The lever of an urn tap needs a core that joins its moulded hand grip to the tap's brass hub. Distances are from the hub's seat face, positive outwards.
- Hub: M6 thread from −1.5 to −10; the first 1.5 mm is a plain 6.1 mm hole; drilled to −11.5. The seat face is flat over a 9.2 mm width.
- Grip: phenolic, moulded round this part from +0.3 to +51.1. It is 11.5 mm across up to +1.6, and 12.3 mm at its waist, at +4.1. It must neither turn nor pull off.
- Loads: 150 N across the lever at +41.2, and the tightening torque, which comes through the grip.
- Environment: up to 100 °C, steam.
- Quantity: 30,000 a year.

Bending at the first thread decides the steel. 150 N × 42.7 mm = 6.4 N m, and on the 4.77 mm root of M6 that is about 600 MPa if the collar takes no share. Class 8.8 yields at 640 MPa, which leaves only 6% in hand, so the stud is 23MnB4 hardened to class 10.9 (940 MPa) and zinc plated.

It is cold headed from wire, and thread, knurl and groove are rolled. The plain shank is therefore 5.35 mm, the blank size for an M6 rolled thread.

A collar 9 mm across and 2 mm thick seats on the hub's flat. The thread stops 1.5 mm short of it, and 0.3 mm radii ease both corners; the inner one fits in the hub's 6.1 mm mouth.

The shank runs out to 43 mm, just past the load, so steel backs the phenolic nearly all the way. A groove 4.6 mm across and 2 mm wide, starting at 36 mm, keeps the grip from pulling off.

A straight knurl of 0.8 mm pitch, from 6 to 22 mm, keeps the grip from turning: on a plain round shank it could slip when the lever is tightened. The knurl has 21 ridges, 5.75 mm across and 0.4 mm deep. Each N m of tightening torque is 374 N at their mean radius of 2.675 mm, and on 21 flanks of 0.4 × 16 mm that presses the phenolic with 2.8 MPa; it bears over 100 MPa. The knurl's 4.95 mm root is thicker than the thread's, so the thread still decides the steel.

CAD program (FreeCAD, mm):

```python
"""Stud."""

import math

import FreeCAD as App
import Part
from FreeCAD import Vector

STUD_D, STUD_PITCH, STUD_OUT, STUD_IN, STUD_CHAMFER = 6, 1, 8.5, 43, 0.5  # M6, class 10.9
STUD_COLLAR_D, STUD_COLLAR_T, STUD_RUN_OUT, STUD_ROOT_R = 9, 2, 1.5, 0.3
ANCHOR_D, ANCHOR_Z, ANCHOR_W = 4.6, 36, 2  # groove that keys the stud in the grip
KNURL_Z0, KNURL_Z1 = 6, 22  # carries the tightening torque from the grip
KNURL_PITCH, KNURL_RIDGES = 0.8, 21
STUD_SHANK_D = STUD_D - 0.65 * STUD_PITCH

shank, crest, collar = STUD_SHANK_D / 2, STUD_D / 2, STUD_COLLAR_D / 2
ridge = shank + KNURL_PITCH / 4  # rolling raises the ridges as far as it sinks the grooves
root_mid = STUD_ROOT_R * (1 - math.sqrt(0.5))  # from the sharp corner to the arc's midpoint

outer = Part.makePolygon([
    Vector(0, 0, STUD_IN),
    Vector(0, 0, -STUD_OUT),
    Vector(crest - STUD_CHAMFER, 0, -STUD_OUT),
    Vector(crest, 0, -STUD_OUT + STUD_CHAMFER),
    Vector(crest, 0, -STUD_RUN_OUT),
    Vector(shank, 0, -STUD_RUN_OUT),
    Vector(shank, 0, -STUD_ROOT_R),
])
outer_root = Part.Arc(
    Vector(shank, 0, -STUD_ROOT_R),
    Vector(shank + root_mid, 0, -root_mid),
    Vector(shank + STUD_ROOT_R, 0, 0),
).toShape()
rim = Part.makePolygon([
    Vector(shank + STUD_ROOT_R, 0, 0),
    Vector(collar, 0, 0),
    Vector(collar, 0, STUD_COLLAR_T),
    Vector(shank + STUD_ROOT_R, 0, STUD_COLLAR_T),
])
inner_root = Part.Arc(
    Vector(shank + STUD_ROOT_R, 0, STUD_COLLAR_T),
    Vector(shank + root_mid, 0, STUD_COLLAR_T + root_mid),
    Vector(shank, 0, STUD_COLLAR_T + STUD_ROOT_R),
).toShape()
inner = Part.makePolygon([
    Vector(shank, 0, STUD_COLLAR_T + STUD_ROOT_R),
    Vector(shank, 0, KNURL_Z0),
    Vector(ridge, 0, KNURL_Z0),
    Vector(ridge, 0, KNURL_Z1),
    Vector(shank, 0, KNURL_Z1),
    Vector(shank, 0, ANCHOR_Z),
    Vector(ANCHOR_D / 2, 0, ANCHOR_Z),
    Vector(ANCHOR_D / 2, 0, ANCHOR_Z + ANCHOR_W),
    Vector(shank, 0, ANCHOR_Z + ANCHOR_W),
    Vector(shank, 0, STUD_IN),
    Vector(0, 0, STUD_IN),
])
profile = Part.Wire(outer.Edges + [outer_root] + rim.Edges + [inner_root] + inner.Edges)
stud = Part.Face(profile).revolve(Vector(0, 0, 0), Vector(0, 0, 1), 360)

square = Part.makePolygon([
    Vector(ridge + KNURL_PITCH / 2, 0, KNURL_Z0),
    Vector(ridge, KNURL_PITCH / 2, KNURL_Z0),
    Vector(ridge - KNURL_PITCH / 2, 0, KNURL_Z0),  # the square's inner corner cuts a 90 degree groove
    Vector(ridge, -KNURL_PITCH / 2, KNURL_Z0),
    Vector(ridge + KNURL_PITCH / 2, 0, KNURL_Z0),
])
groove = Part.Face(square).extrude(Vector(0, 0, KNURL_Z1 - KNURL_Z0))
knurl_grooves = [
    groove.rotated(Vector(0, 0, 0), Vector(0, 0, 1), 360 * i / KNURL_RIDGES)
    for i in range(KNURL_RIDGES)
]

result = stud.cut(knurl_grooves)
Part.show(result)
```
